- Joins the tube of a steel carrying roller to its through shaft, one at each end, and closes the tube against coolant and chips.
- Tube: S355, 80 mm outside, 70 mm bore. Its end face is the datum for the lengths below.
- Shaft: 30 mm round S355 bar on the tube's axis. It keeps that diameter to 7.5 mm outside the datum; the bearing's inner ring begins at 10.2 mm.
- The bearing's centre is 30 mm outside the datum, and the bearing is self-aligning.
- The shaft's ends are turned true to the tube once the roller is joined up, so small errors of centring don't matter.
- Worst load: 3 kN on the tube close to one end, which puts 2.87 kN on the nearer bearing. The roller turns at up to 120 rpm.
- Six rollers a table and 150 tables a year: 1,800 pieces.

A flat ring of 10 mm S235 plate does this job: it welds readily to both S355 parts and is laser-cut with no machining of its rim or bore. Both fits have 0.2 mm of room a side (69.6 mm outside, 30.4 mm bore). That is enough to slip together, and turning the journals afterwards removes the error.

The thickness is shared out. 6 mm sits in the tube and 4 mm stands proud, giving a corner for a fillet weld against the tube's end. Outside the disc, 3.5 mm of full-size bar is left for the weld round the shaft.

The bearing's force acts 31 mm from the disc's middle and tries to tilt it: 2.87 kN × 31 mm = 89 Nm. Even if only a 30 mm wide strip on each side of the shaft carried this, 44.5 Nm on 500 mm³ is 89 MPa, against a yield of 235 MPa. A single overload therefore does no harm.

But the load stays put while the roller turns, so the stress reverses at every turn, and the weld round the shaft tires first. With a 3.5 mm leg its throat is 2.5 mm: 89 Nm on π × 15² × 2.5 = 1,770 mm³ is 50 MPa, a swing of 100 MPa. A fillet weld loaded through its throat bears a swing of about 36 MPa for 2 million turns, so this one lasts about 2 million × (36/100)³ = 93,000 turns, or 13 hours at 120 rpm. That is enough for a worst load that comes now and then, but not for one that runs all day, and nothing above rules that out. Half the load gives eight times the turns.

So the disc as drawn must change: its bore needs a bevel on the outer side, 8 mm deep at 45°, cut on a lathe after the laser. The weld fills the bevel and keeps its 3.5 mm leg along the shaft, which makes the throat 10 mm. Then 89 Nm on π × 15² × 10 = 7,070 mm³ is 12.6 MPa, a swing of 25 MPa, just under the 26 MPa or so that such a weld bears without end. The vent must move out to 29 mm from the axis, to stay clear of the wider weld.

A 3 mm vent, drilled midway between bore and rim, lets hot air out while the last seam is closed. A spot of weld then shuts it.

CAD program (FreeCAD, mm):

```python
"""Roller disc. z = 0 is its outer face, 4 mm outside the tube's end; +z points into the tube."""

import FreeCAD as App
import Part
from FreeCAD import Vector

THICK_PLATE = 10
ROUND_FIT = 0.2
ROLLER_D = 80
ROLLER_WALL = 5
SHAFT_BAR = 30
DISC_VENT_D, DISC_VENT_X = 3, 25


def ring(outside, bore, height):
    body = Part.makeCylinder(outside / 2, height)
    return body.cut(Part.makeCylinder(bore / 2, height + 2, Vector(0, 0, -1)))


disc = ring(ROLLER_D - 2 * (ROLLER_WALL + ROUND_FIT), SHAFT_BAR + 2 * ROUND_FIT, THICK_PLATE)
vent = Part.makeCylinder(DISC_VENT_D / 2, THICK_PLATE + 2, Vector(DISC_VENT_X, 0, -1))
disc = disc.cut(vent)

result = disc
Part.show(result)
```
